On a simulator's driver hatch sits a low hood over three periscope prisms. We need the wall on the side through which they look, 20 a year.

Take the hatch's top surface as zero height and the hood's middle as x = 0. The hood is a folded 2 mm aluminium sheet. Its top is 150 mm wide at a height of 145 mm, and its two flanks slope down to a width of 520 mm at the hatch. The wall is welded to this sheet's edge and to the aluminium hatch.

The prisms stand at x = −110, 0 and 110. Each is 90 mm wide, its top is 68 mm above the hatch, and its front is 5 mm behind the wall. The driver needs a clear view, but the prisms' edges should stay covered.

Expect hands and boots on it now and then. Painted black, indoors.

The wall is a flat 2 mm blank of 5052-H32, laser-cut and coated after welding. That matches the hood sheet, so the weld heats both alike.

Its outline follows the hood but stands 3 mm higher, at 148 mm over the 150 mm top. The hood's edge then butts against the wall's back, and the weld runs along a small ledge. At the foot it keeps the full 520 mm for the seam to the hatch.

Each prism gets a window of 84 × 52 mm with 5 mm corners, centred 40 mm above the hatch. It hides 3 mm of the prism on each side, and its upper edge at 66 mm lies just below the prism's top.

Between windows 26 mm of sheet remains, and about 19 mm between an outer window's corner and the sloping edge, so the wall stays stiff.

The part in build123d (millimetres):

```python
"""Hood face, drawn lying flat: y is the height above the hatch, and z = 0 is the back, which meets the hood."""

from build123d import *

SKIN = 2
HOOD_FOOT = 520
HOOD_TOP = 150
HOOD_H = 145
PERISCOPES = (-110, 0, 110)


def polygon(points, plane=Plane.XY):
    """A sketch through corners (u, v) or (u, v, radius)."""
    if sum(a[0] * b[1] - a[1] * b[0] for a, b in zip(points, [*points[1:], points[0]])) < 0:
        points = points[::-1]
    with BuildSketch(plane) as sketch:
        Polygon(*[tuple(p[:2]) for p in points], align=None)
        for u, v, *radius in points:
            if radius and radius[0]:
                fillet(sketch.vertices().sort_by_distance((u, v, 0))[0], radius[0])
    return sketch.sketch


def window(u0, v0, u1, v1, radius=0, plane=Plane.XY):
    return polygon([(u0, v0, radius), (u1, v0, radius), (u1, v1, radius), (u0, v1, radius)], plane)


def centred(size, radius=0, centre=(0, 0), plane=Plane.XY):
    return window(centre[0] - size[0] / 2, centre[1] - size[1] / 2, centre[0] + size[0] / 2, centre[1] + size[1] / 2, radius, plane)


def cut(sketch, amount, both=False):
    extrude(sketch, amount, both=both, mode=Mode.SUBTRACT)


def hood_outline():
    return polygon([(-HOOD_FOOT / 2, 0), (HOOD_FOOT / 2, 0), (HOOD_FOOT / 2, 3), (HOOD_TOP / 2, HOOD_H + 3), (-HOOD_TOP / 2, HOOD_H + 3),
                    (-HOOD_FOOT / 2, 3)])


with BuildPart() as p:
    extrude(hood_outline(), SKIN)
    for x in PERISCOPES:
        cut(centred((84, 52), 5, (x, 40)), SKIN)

result = p.part
```
